When a robot backs onto its charger, two copper strips at up to 44 V take a push of 420 N, and an insulating support must pass it to the frame rather than to the plastic rear cover. From the point midway between the strips on the cover's inner face, the strips (70 × 10.5 × 3.5 mm, rounded ends) lie 11 mm above and below, and their outer faces must stand 10.5 mm out, through slots 0.6 mm larger in the 3 mm cover. Each has M3 studs at ±22 mm, the cover has M4 screws at ±100 mm on the centreline, and two upright frame legs, 2 mm thick, end 13 mm inside at ±109 to ±111 mm, from 12 mm below to 25 mm above. Make 400 a year.

This is a beam on two supports 220 mm apart. Half the push, 210 N, on each leg gives about 18,000 N mm at the studs. With 44 × 13 mm less two 3.4 mm holes, that is about 18 MPa, a small part of what phenolic laminate bears in bending. It also insulates and keeps its shape when a contact runs warm.

The middle is 160 mm long and 44 mm high, to back both strips. Beyond it the moment is small, so wings 24 mm high run out to ±114 mm, past the legs, and bear on the lower 24 mm of their ends. The 13 mm thickness fills the space from cover to legs, so the push goes straight through.

Two bosses, 7 mm high and the shape of the strips, pass through the cover: 7 + 3.5 = 10.5 mm. They keep the copper 4 mm off its surface. Everything is milled from plate in one set-up, with R4 corners.

CAD program (build123d, mm):

```python
"""Contact insulator."""

from build123d import *

SKIN = 3
CLEAR = {3: 3.4, 4: 4.5, 5: 5.5, 6: 6.6}  # ISO 273, medium
CONTACT_H = 10.5
CONTACT_T = 3.5
CONTACT_OUT = 7.5
CONTACT_Z = 137
CONTACT_PITCH = 22
CONTACT_L, CONTACT_STUD_X = 70, 22
CONTACT_BOSS = SKIN + CONTACT_OUT - CONTACT_T
INSULATOR, INSULATOR_WINGS, INSULATOR_R, INSULATOR_SCREW_X = (160, 44, 13), (228, 24), 4, 100


def holes(plane, places, d, depth):
    """Cuts round holes that reach depth to each side of a plane."""
    with Locations(plane), Locations(*places):
        Cylinder(d / 2, 2 * depth, mode=Mode.SUBTRACT)


def about(centre, places):
    return [(centre[0] + x, centre[1] + y) for x, y in places]


INSULATOR_SCREWS = [(s * INSULATOR_SCREW_X, CONTACT_Z) for s in (1, -1)]
CONTACTS = [(0, CONTACT_Z + s * CONTACT_PITCH / 2) for s in (1, -1)]
CONTACT_STUDS = [(s * CONTACT_STUD_X, z) for _, z in CONTACTS for s in (1, -1)]


def insulator_plan():
    with BuildSketch() as plan:
        Rectangle(*INSULATOR[:2])
        Rectangle(*INSULATOR_WINGS)
        fillet(plan.vertices(), INSULATOR_R)
    return plan.sketch


t = INSULATOR[2]
with BuildPart() as insulator:
    extrude(insulator_plan(), amount=-t)
    with BuildSketch(), GridLocations(0, CONTACT_PITCH, 1, 2):
        SlotOverall(CONTACT_L, CONTACT_H)
    extrude(amount=CONTACT_BOSS)
    holes(Plane.XY, about((0, -CONTACT_Z), CONTACT_STUDS), CLEAR[3], t)
    holes(Plane.XY, about((0, -CONTACT_Z), INSULATOR_SCREWS), CLEAR[4], t)

result = insulator.part
```
